- A removable guard covers the two propellers on one side of a small drone. The same piece must also fit the other side, turned end for end.
- Datum: midway between the two rotor axes, at floor level. The axes stand 32.5 mm fore and aft of it.
- Ducts: outside radius 33.5 mm at 21.6 mm height and 33.1 mm at 19.7 mm, lip top at 23.4 mm, merged at the waist with a 3 mm radius, where the lip is 22.9 mm high. Beyond 125 degrees from outboard toward each end, the rims run into the fuselage.
- Pockets under each rim: at 11 and 110 degrees from outboard toward that duct's end, 2.4 mm wide, inner wall at 31.6 mm radius, roof at 19.7 mm height, open outward and downward.
- Two 1.5 mm holes in the waist, 2.5 and 9.5 mm outboard.
- Blades: 26.7 mm radius, highest point 23.2 mm.
- A 4 N touch from above must not reach them.
- Keep within 37 mm of the rotor axes outboard and at the ends, and 45 mm height.
- On and off by hand. 200,000 a year.

Two needs pull against each other: stiff over the blades, springy at the clips. Glass-filled nylon, PA6-GF30, does both, and injection moulding forms the whole guard in one piece.

A rim band 1.4 mm wide and 2 mm high follows the ducts. Over each rotor, four spokes carry five rings and a disc at the centre. The spokes are 1.4 mm wide, the rings 1 mm, and all are 1.6 mm deep. With a single ring, the gaps would be up to 17 mm across, and a fingertip would pass through to the blades, which turn as little as 6 mm below the bars' tops. The five rings leave slots of 3.9 mm. A fingertip 8 mm across dips about 0.5 mm into such a slot, less than the bars' depth. The outermost ring lies outside the blades' tips, so the slots over the blades are no wider beside the fuselage, which it passes with about 1 mm to spare. Two short spokes hold the rings there.

The bars lie on a dome that peaks at 36.5 mm, and stay at least 4.6 mm above the blades. At an estimated 1 N/mm, 4 N sinks them by 4 mm and leaves about 0.6 mm, which needs testing. On a dome of 31.3 mm, the second ring from outside would stand only 3 mm above the blades, and the touch would press it onto them. The bars cover nearly 30% of the blades' circle, twice as much as with a single ring, and the guard gains about 2 g. So the rotors' lift must be checked with the guards on.

Four tabs hang outside the rims. Their barbs are 2 mm wide and reach about 1.2 mm under the pocket roofs, with 0.1 mm of play. Three rests on each lip take the downward push. A bridge over the waist ties the inner spokes to the rim band, and its two pegs locate the guard. The shape is symmetrical end for end, so it fits both sides.

The model, in FreeCAD:

```python
"""Left guard. X runs outboard from the drone's centreline, which lies 45 mm inboard of the brief's datum; Y runs aft, and Z up from the floor."""

import math
import FreeCAD as App
import Part
from FreeCAD import Vector

ROTOR_X, ROTOR_Y = 45, 32.5
DUCT_R = 33.5
LIP_Z = 23.4
WAIST_R = 3
HOOKS = [(end, angle) for end in (-1, 1) for angle in (11, 110)]  # end and angle of the guards' pockets
POCKET_R = 31.6
POCKET_Z = 19.7
PEG_X, PEG_D = (47.5, 54.5), 1.4
GUARD_BAR, GUARD_DEPTH, GUARD_TOP, GUARD_DOME_R = 1.4, 1.6, 36.5, 54
GUARD_RINGS, GUARD_RING_W, GUARD_DISC_R = (28.7, 23.8, 18.9, 14.0, 9.1), 1.0, 4.7  # outermost first; the slots are 3.9 wide, too narrow for a fingertip
GUARD_R, GUARD_Z, GUARD_END = DUCT_R + 0.15, (22.3, 24.3), 123
GUARD_SPOKES, GUARD_RESTS = (121.8, 35, -50, -105), (-5, 20, 97)
GUARD_TIES = (166, -149)  # short spokes beside the fuselage, which end at the outermost ring
BRIDGE_X, BRIDGE_Z, BRIDGE_FOOT_Z = (35.4, 59.6), (23.9, 25.2), 23
BARB_R, BARB_H = POCKET_R + 0.3, 1.5
UP = Vector(0, 0, 1)


def block(x0, x1, y0, y1, z0, z1):
    return Part.makeBox(x1 - x0, y1 - y0, z1 - z0, Vector(x0, y0, z0))


def post(x, y, z0, z1, d0, d1):
    """An upright round body, d0 across at z0 and d1 at z1."""
    return Part.makeCone(d0 / 2, d1 / 2, abs(z1 - z0), Vector(x, y, z0), Vector(0, 0, z1 - z0))


def prism(corners, way):
    return Part.Face(Part.makePolygon([*corners, corners[0]])).extrude(way)


def arcs(points):
    """A chain of arcs; every second point is a joint."""
    return [Part.Arc(*points[i:i + 3]).toShape() for i in range(0, len(points) - 2, 2)]


def loop(a, b):
    """Two chains of arcs, closed by a line at each end."""
    return Part.Wire([*arcs(a), Part.makeLine(a[-1], b[-1]), *arcs(b[::-1]), Part.makeLine(b[0], a[0])])


def on_duct(end, radius, angle):
    """A place on a left duct (end -1 front, 1 rear); the angle runs from outboard toward that end."""
    return ROTOR_X + radius * math.cos(math.radians(angle)), end * (ROTOR_Y + radius * math.sin(math.radians(angle)))


def rim_points(radius, z):
    """The plan of the guard's rim, from nose to tail: duct, waist, duct."""
    waist = Vector(ROTOR_X + math.sqrt((DUCT_R + WAIST_R) ** 2 - ROTOR_Y ** 2), 0, z)
    runs = []
    for end in (-1, 1):
        axis = Vector(ROTOR_X, end * ROTOR_Y, z)
        leave = axis + (waist - axis).normalize() * radius
        runs.append([Vector(*on_duct(end, radius, GUARD_END), z), axis + Vector(radius, 0, 0), leave])
    front, rear = runs
    return [*front, waist - Vector(DUCT_R + WAIST_R - radius, 0, 0), *rear[::-1]]


def duct_frame(end, angle):
    """Local X points from a left duct's axis along that angle."""
    return App.Placement(Vector(ROTOR_X, end * ROTOR_Y, 0), App.Rotation(UP, end * angle)).toMatrix()


def guard_dome(end, drop):
    """What lies under the guards' top face, lowered by drop."""
    dome = Part.makeSphere(GUARD_DOME_R)
    # the sphere's poles and seam stay clear of the top face
    dome.Placement = App.Placement(Vector(ROTOR_X, end * ROTOR_Y, GUARD_TOP - drop - GUARD_DOME_R), App.Rotation(Vector(0, 1, 0), 90))
    return dome


def on_spoke(angle, along, across):
    return App.Rotation(UP, angle).multVec(Vector(along, across, 0))


def ring_run(r, a, b, way, fillet=0.8):
    """A ring's edge from the spoke at a to the one at b, with rounded corners; way is 1 outside the ring and -1 inside it."""
    across = GUARD_BAR / 2 + fillet
    along = math.sqrt((r + way * fillet) ** 2 - across ** 2)
    corners = []
    for angle, side in ((a, 1), (b, -1)):
        centre = on_spoke(angle, along, side * across)
        start = on_spoke(angle, along, side * GUARD_BAR / 2)
        stop = Vector(centre).normalize() * r
        middle = centre + (start - centre + stop - centre).normalize() * fillet
        corners.append([start, middle, stop])
    first, last = corners
    return [*first, (first[2] + last[2]).normalize() * r, *last[::-1]]


def gaps(angles):
    """Pairs of neighbouring spokes, all the way round."""
    angles = sorted(angles)
    return list(zip(angles, [*angles[1:], angles[0] + 360]))


def guard_bars(end):
    """The plan of one duct's rings and spokes, about the duct's axis."""
    length = GUARD_R + 0.5
    outline = []
    for a, b in gaps([end * angle for angle in GUARD_SPOKES]):
        run = ring_run(GUARD_RINGS[0] + GUARD_RING_W / 2, a, b, 1)
        tip = [on_spoke(b, length, -GUARD_BAR / 2), on_spoke(b, length, GUARD_BAR / 2)]
        outline += [Part.makeLine(on_spoke(a, length, GUARD_BAR / 2), run[0]), *arcs(run), Part.makeLine(run[-1], tip[0]), Part.makeLine(*tip)]
    wires = [Part.Wire(outline)]
    inner = [*(r + GUARD_RING_W / 2 for r in GUARD_RINGS[1:]), GUARD_DISC_R]
    for r, r_in in zip(GUARD_RINGS, inner):
        for a, b in gaps([end * angle for angle in GUARD_SPOKES + GUARD_TIES]):
            wires.append(loop(ring_run(r_in, a, b, 1), ring_run(r - GUARD_RING_W / 2, a, b, -1)))
    return Part.makeFace(wires, "Part::FaceMakerBullseye")


def guard_hook():
    """A tab outside the rim, with the barb that reaches into the duct's pocket."""
    low = POCKET_Z - BARB_H
    tab = prism([Vector(GUARD_R - 1, y, z) for y, z in ((-4.6, GUARD_Z[0] + 0.3), (-1.9, low), (1.9, low), (4.6, GUARD_Z[0] + 0.3))], Vector(4, 0, 0))
    outside = post(0, 0, low - 1, 25, 2 * GUARD_R + 2.0, 2 * GUARD_R + 2.6)
    inside = post(0, 0, low - 1, 25, 2 * GUARD_R + 0.35, 2 * GUARD_R + 0.05)
    # half a turn takes the cones' seams away from the tab
    outside, inside = (cone.rotated(Vector(0, 0, 0), UP, 180) for cone in (outside, inside))
    barb = prism([Vector(r, -1, z) for r, z in ((BARB_R, POCKET_Z - 0.1), (GUARD_R + 0.5, POCKET_Z - 0.1), (GUARD_R + 0.5, low), (BARB_R + 1.3, low), (BARB_R, POCKET_Z - 0.4))], Vector(0, 2, 0))
    return tab.common(outside).cut(inside).fuse(barb).removeSplitter()


def make_guard():
    """Alike at both ends, so one moulding serves both sides."""
    rim = loop(rim_points(GUARD_R + GUARD_BAR, GUARD_Z[0]), rim_points(GUARD_R, GUARD_Z[0]))
    guard = Part.Face(rim).extrude(Vector(0, 0, GUARD_Z[1] - GUARD_Z[0]))
    for end in (-1, 1):
        bars = guard_bars(end).extrude(Vector(0, 0, 20)).translated(Vector(ROTOR_X, end * ROTOR_Y, 20))
        bars = bars.common(guard_dome(end, 0)).cut(guard_dome(end, GUARD_DEPTH))
        rests = [block(DUCT_R - 2.2, GUARD_R + 0.6, -1.5, 1.5, LIP_Z, GUARD_Z[1]).transformed(duct_frame(end, a)) for a in GUARD_RESTS]
        guard = guard.multiFuse([bars, *rests])
    guard = guard.multiFuse([guard_hook().transformed(duct_frame(end, angle)) for end, angle in HOOKS])
    guard = guard.multiFuse([block(*BRIDGE_X, -1.1, 1.1, *BRIDGE_Z), block(BRIDGE_X[0], BRIDGE_X[0] + 1.6, -1.1, 1.1, BRIDGE_FOOT_Z, BRIDGE_Z[1])])
    guard = guard.multiFuse([post(x, 0, BRIDGE_Z[0] + 0.2, 21.2, PEG_D + 0.05, PEG_D - 0.15) for x in PEG_X])
    return guard.removeSplitter()


result = make_guard()
Part.show(result)
```
